A warehouse robot charges through two flat contacts on its roof; at the station, a sprung shoe slides lengthwise onto each and passes 16 A at 53 V. Design one contact. It rests on three posts with M4 threads, in a row: one in the middle, which takes the current away, and insulating ones 55 mm either side. Their tops are the datum. The contact lies in a plastic pad's window, 32.6 × 148.6 mm with corners rounded to 4.2 mm; the pad's face is 2.65 mm above the posts. The shoe must ride up from the pad without catching, from either end, and must not touch a screw. It sees dust and many thousands of dockings; we need 2,000 a year.

The shoe's path shapes this part. Its face must stand above the pad, and its ends must start below it. A strip 4 mm thick stands 1.35 mm proud, and its ends slope at 30° from the underside up, so the shoe always meets a ramp and never an edge.

I saw it from copper bar, ramps included, at 30 × 146 mm, which leaves 1.3 mm to the window along its sides and ends. Square corners would clear the window's rounded ones by only 0.1 mm, too little beside a plastic pad. So the side edges of both ramps are rounded to 2 mm before tumbling, which leaves 1.1 mm at the corners. Current is no issue: 16 A over 120 mm² is 0.13 A/mm². The width is there for the shoe, and the thickness for the screws.

Three 4.5 mm holes match the posts. They are countersunk deep enough for M4 heads to lie 0.2 mm under the sliding face. After tumbling, the strip is nickel plated, since bare copper would tarnish and raise the contact resistance.

CAD program (build123d, mm):

```python
"""Charge contact. z = 0 is the tops of the posts; their row runs along y at x = 71, measured from the pad's middle."""

import math
from build123d import *

CLEAR = {3: 3.4, 4: 4.5, 5: 5.5, 6: 6.6, 8: 9}  # screw holes
CONTACT = (30, 146, 4)
CONTACT_X = 71
CONTACT_BEVEL = 60
CONTACT_ROUNDING = 2  # along the ramps' side edges, to clear the window's rounded corners
CONTACT_SCREWS, CONTACT_POST = [(CONTACT_X, -55), (CONTACT_X, 55)], (CONTACT_X, 0)
HIGH = (Align.CENTER, Align.CENTER, Align.MAX)


def top(z):
    return Plane.XY.offset(z)


def holes(plane, points, d, depth, sunk=0, back=False, pointed=False):
    """Holes that go in against the plane's normal, or along it if back; sunk: the size of a countersunk screw."""
    with Locations(*[plane.location * Pos(x, y) * Rot(180 * back, 0, 0) for x, y in points]):
        Cylinder(d / 2, depth, align=HIGH, mode=Mode.SUBTRACT)
        if pointed:
            with Locations((0, 0, -depth)):
                Cone(0, d / 2, 0.3 * d, align=HIGH, mode=Mode.SUBTRACT)
        if sunk:
            Cone(d / 2, 1.12 * sunk, 1.12 * sunk - d / 2, align=HIGH, mode=Mode.SUBTRACT)


def outline(points):
    """A sketch through corners (x, y), or (x, y, radius) where one is rounded."""
    if sum(a[0] * b[1] - a[1] * b[0] for a, b in zip(points, points[1:] + points[:1])) < 0:
        points = points[::-1]
    with BuildSketch() as sketch:
        Polygon(*[p[:2] for p in points], align=None)
        for x, y, radius in (p for p in points if len(p) == 3):
            fillet(sketch.vertices().sort_by_distance((x, y, 0))[0], radius)
    return sketch.sketch


def mirrored(points):
    return points + [(-p[0], *p[1:]) for p in points[::-1]]


width, length, thick = CONTACT
with BuildPart() as contact:
    with BuildSketch(Plane.YZ.offset(CONTACT_X)):
        add(outline(mirrored([(length / 2, 0), (length / 2 - thick * math.tan(math.radians(CONTACT_BEVEL)), thick)])))
    extrude(amount=width / 2, both=True)
    fillet(contact.edges().sort_by(SortBy.LENGTH)[:4], CONTACT_ROUNDING)  # the ramps' side edges are the shortest
    holes(top(thick), CONTACT_SCREWS + [CONTACT_POST], CLEAR[4], thick, sunk=4.2)  # the heads lie under the face on which the shoe slides

result = contact.part
```
